Needed: 500 a year of the plate that closes a linear stage's idler end and holds the belt tension. Datum: middle of the inner face's lower edge; y across, z up, mm.

- Body, 120 × 53.5: M5 threads at y ±52, z 6 and 21.5; 4 mm dowels at y ±30, z 4.5
- Its T-slots, y ±40, 10.5 wide, up to z 8, must still take M6 nuts
- Tensioner: M5 threads at y ±22, z 23, 945 N each, set from outside
- Idler, Ø44 × 29, axis z 34, comes 3.5 into the plate
- Its axle ends, y ±16.5, are pressed inward by M3 screws from outside
- Cover, lapping 7.8: 2 thick, 107 wide, sides down to z 66; crown 62 wide, top z 75.5; shoulders 3 lower, falling 7°; M4 at y ±39.5, 3.5 out
- Buffers, M4, y ±36, z 56.5: 2,000 N each, outward
- Grease nipples, Ø10, reach 5.5 in at y ±36, z 42.5

Everything the fitter sets must be reached from outside, so the tension screws pass through counterbored holes and the M3 screws run in threads in the plate itself.

The idler needs a recess, 31 mm square and 4.5 mm deep, which leaves 1 mm in front of its flanges and 5.5 mm of plate behind. The worst load comes from the buffers: 4,000 N, 35 mm above the upper body screws, gives 140 N m. Across the recess and screw holes that is about 140 MPa, within what 10 mm of 6061-T6 carries.

Two gates, 11 mm wide and 10 mm high, open the T-slots, so mounting nuts go in with the plate fitted. An 8 mm ledge carries the cover and a 2 mm rim ends flush with it. Pockets 6.5 mm deep clear the nipples. The plate is milled, since these pockets and bores lie on both faces, and then anodised.

The model, in build123d:

```python
"""Idler end plate."""

import math
from build123d import *

M3, M4, M5, M6 = 3, 4, 5, 6
TAP_DRILL = {M3: 2.5, M4: 3.3, M5: 4.2, M6: 5.0}
CLEAR = {M3: 3.4, M4: 4.5, M5: 5.5}
COUNTERBORE = {M3: 6.5, M4: 7.5, M5: 9.5}
DRILL_POINT = 140
EDGE = 0.4  # broken edges
BORE_CHAMFER = 0.3  # lead-ins of the dowel holes
DOWEL_SLIP = 4.1
BASE_L = 400
BASE_W = 120
BASE_H = 53.5
SEAT_Z = 24
FOOT_SLOT_Y = 40
END_SCREWS = [(side * 52, z) for side in (-1, 1) for z in (6, 21.5)]
END_DOWELS = [(side * 30, 4.5) for side in (-1, 1)]
RAIL_Y = 36
RUNNER_W = 34
NIPPLE_Z = 18.5
COVER_W, COVER_R = 107, 3
COVER_T = 2
CROWN_W, CROWN_Z, CROWN_STEP, COVER_SLOPE, LIP_Z = 62, 75.5, 3, 7, 66
COVER_SCREW_X, COVER_SCREW_Y = 203.5, 39.5
COVER_THREAD, COVER_DRILL = 7.2, 9
PLATE_T, PLATE_R = 10, 4
LEDGE_T, LEDGE_PLAY = 8, 0.3  # the cover lies on this much of each plate
STEP_R = 2.2  # inside corners of the plates' rims
HEAD_SINK = 5.2  # M5 heads lie below the plates' faces
NIPPLE_ROOM_D, NIPPLE_ROOM_DEPTH = 12, 6.5  # the nipples enter here when the buffers are squeezed
RECESS_S, RECESS_R, RECESS_DEPTH = 31, 4.5, 4.5  # room for the idler in its end plate
GATE_W, GATE_H = 11, 10  # the mounting nuts slide in through the idler end plate
AXIS_Z = 34
CHEEKS_W = 2 * (RAIL_Y - RUNNER_W / 2 - 1)  # over the tensioner's cheeks, which pass 1 inside the guide blocks
FORK_GAP = 30
TENSION_Y = 22
TENSION_Z = 23
KEEPER_Y = (FORK_GAP + CHEEKS_W) / 4
BUFFER_Y = 36
BUFFER_Z = 56.5


def both_sides(half, datum=0):
    """The corners (across, height, radius) of a symmetric outline, from those of its right half; heights count from datum."""
    right = [(y, z - datum, r) for y, z, r in half]
    return right + [(-y, z, r) for y, z, r in reversed(right)]


def section(corners, plane=Plane.YZ):
    """A sketch through corners (u, v, radius)."""
    with BuildSketch(plane) as sketch:
        Polygon(*[(u, v) for u, v, _ in corners], align=None)
        for radius in sorted({r for *_, r in corners if r}):
            spots = [Vector(u, v) for u, v, r in corners if r == radius]
            fillet([v for v in sketch.vertices() if any((Vector(v) - s).length < 1e-6 for s in spots)], radius)
    return sketch.sketch


def turned(points):
    """The half section (radius, z) of a round piece."""
    return section([(r, z, 0) for r, z in points], Plane.XZ)


def both_ends(half):
    """The half section of a round piece that is alike at both ends, from the points above its middle."""
    return half + [(r, -z) for r, z in reversed(half)]


def blind_hole(d, depth, drill, drill_depth, mouth=0):
    """A tapped or reamed hole with the rest of its drilling, from z = 0 down."""
    point = drill / 2 / math.tan(math.radians(DRILL_POINT / 2))
    top = [(d / 2 + mouth, 0), (d / 2, -mouth)] if mouth else [(d / 2, 0)]
    rest = [(drill / 2, -drill_depth)] if drill_depth > depth else []
    with BuildPart() as hole:
        revolve(turned([(0, 0), *top, (d / 2, -depth), (drill / 2, -depth), *rest, (0, -drill_depth - point)]), Axis.Z)
    return hole.part


def tapped(size, depth, drill_depth, mouth=0):
    return blind_hole(size, depth, TAP_DRILL[size], drill_depth, mouth)


def slip_hole():
    """A dowel's hole through an end plate, with a lead-in at both ends; origin at its middle."""
    r, end = DOWEL_SLIP / 2, PLATE_T / 2
    with BuildPart() as hole:
        revolve(turned(both_ends([(0, end), (r + BORE_CHAMFER, end), (r, end - BORE_CHAMFER)])), Axis.Z)
    return hole.part


def facing(origin, normal):
    """The place on a face whose outward normal is given."""
    return Plane(origin, z_dir=normal).location


def shoulder_z(y, under=0):
    """The height of the cover's sloping shoulder, or of a face that lies so far under it."""
    slope = math.radians(COVER_SLOPE)
    return CROWN_Z - CROWN_STEP - (abs(y) - CROWN_W / 2) * math.tan(slope) - under / math.cos(slope)


def cover_screw_place(x, side, under=0):
    """Where a cover screw's axis, square to the shoulder, lies so far under the cover's outside."""
    return Pos(x, side * COVER_SCREW_Y, shoulder_z(COVER_SCREW_Y)) * Rot(-side * COVER_SLOPE, 0, 0) * Pos(0, 0, -under)


NECK_Y = COVER_W / 2 - COVER_T - LEDGE_PLAY
PLATE_FLANK = [(BASE_W / 2, 0, EDGE), (BASE_W / 2, BASE_H, PLATE_R), (NECK_Y, BASE_H, PLATE_R)]


def ledge_outline():
    """The end plate where the cover lies on it."""
    crown = CROWN_W / 2 - COVER_T - LEDGE_PLAY
    return both_sides(PLATE_FLANK + [(NECK_Y, shoulder_z(NECK_Y, COVER_T), COVER_R - COVER_T),
                                     (crown, shoulder_z(crown, COVER_T), STEP_R), (crown, CROWN_Z - COVER_T - LEDGE_PLAY, EDGE)])


def rim_outline():
    """The end plate beyond the cover, flush with its outside."""
    lip, crown = COVER_W / 2, CROWN_W / 2
    return both_sides(PLATE_FLANK + [(NECK_Y, LIP_Z - 1.5, STEP_R), (lip, LIP_Z + 0.5, EDGE), (lip, shoulder_z(lip), COVER_R),
                                     (crown, shoulder_z(crown), STEP_R), (crown, CROWN_Z, EDGE)])


BUFFERS = [(side * BUFFER_Y, BUFFER_Z) for side in (-1, 1)]
NIPPLES = [(side * RAIL_Y, SEAT_Z + NIPPLE_Z) for side in (-1, 1)]


def end_plate(end):
    """What both end plates share. Origin: the middle of the inner face's lower edge; the outer face lies toward end."""
    thread, slip = tapped(M4, COVER_THREAD, COVER_DRILL), slip_hole()
    with BuildPart() as plate:
        extrude(section(ledge_outline()), LEDGE_T, dir=(end, 0, 0))
        extrude(section(rim_outline(), Plane.YZ.offset(end * LEDGE_T)), PLATE_T - LEDGE_T, dir=(end, 0, 0))
        with Locations([facing((end * PLATE_T, y, z), (end, 0, 0)) for y, z in END_SCREWS]):
            CounterBoreHole(CLEAR[M5] / 2, COUNTERBORE[M5] / 2, HEAD_SINK, PLATE_T)
        with Locations([facing((end * PLATE_T / 2, y, z), (end, 0, 0)) for y, z in END_DOWELS]):
            add(slip, mode=Mode.SUBTRACT)
        with Locations([cover_screw_place(end * (COVER_SCREW_X - BASE_L / 2), side, COVER_T) for side in (-1, 1)]):
            add(thread, mode=Mode.SUBTRACT)
        with Locations([facing((0, y, z), (-end, 0, 0)) for y, z in BUFFERS]):
            Hole(M4 / 2, PLATE_T)
        with Locations([facing((0, y, z), (-end, 0, 0)) for y, z in NIPPLES]):
            Hole(NIPPLE_ROOM_D / 2, NIPPLE_ROOM_DEPTH)
    return plate.part


blank = end_plate(1)
with BuildPart() as plate:
    add(blank)
    with BuildSketch(Plane.YZ):
        with Locations([(side * FOOT_SLOT_Y, 0) for side in (-1, 1)]):
            RectangleRounded(GATE_W, 2 * GATE_H, STEP_R)
    extrude(amount=PLATE_T, mode=Mode.SUBTRACT)
    with Locations([facing((PLATE_T, side * TENSION_Y, TENSION_Z), (1, 0, 0)) for side in (-1, 1)]):
        CounterBoreHole(CLEAR[M5] / 2, COUNTERBORE[M5] / 2, HEAD_SINK, PLATE_T)
    with BuildSketch(Plane.YZ):
        with Locations((0, AXIS_Z)):
            RectangleRounded(RECESS_S, RECESS_S, RECESS_R)
            SlotCenterToCenter(2 * KEEPER_Y, 2 * RECESS_R)
    extrude(amount=RECESS_DEPTH, mode=Mode.SUBTRACT)
    with Locations([facing((PLATE_T, side * KEEPER_Y, AXIS_Z), (1, 0, 0)) for side in (-1, 1)]):
        Hole(M3 / 2, PLATE_T)

result = plate.part
```
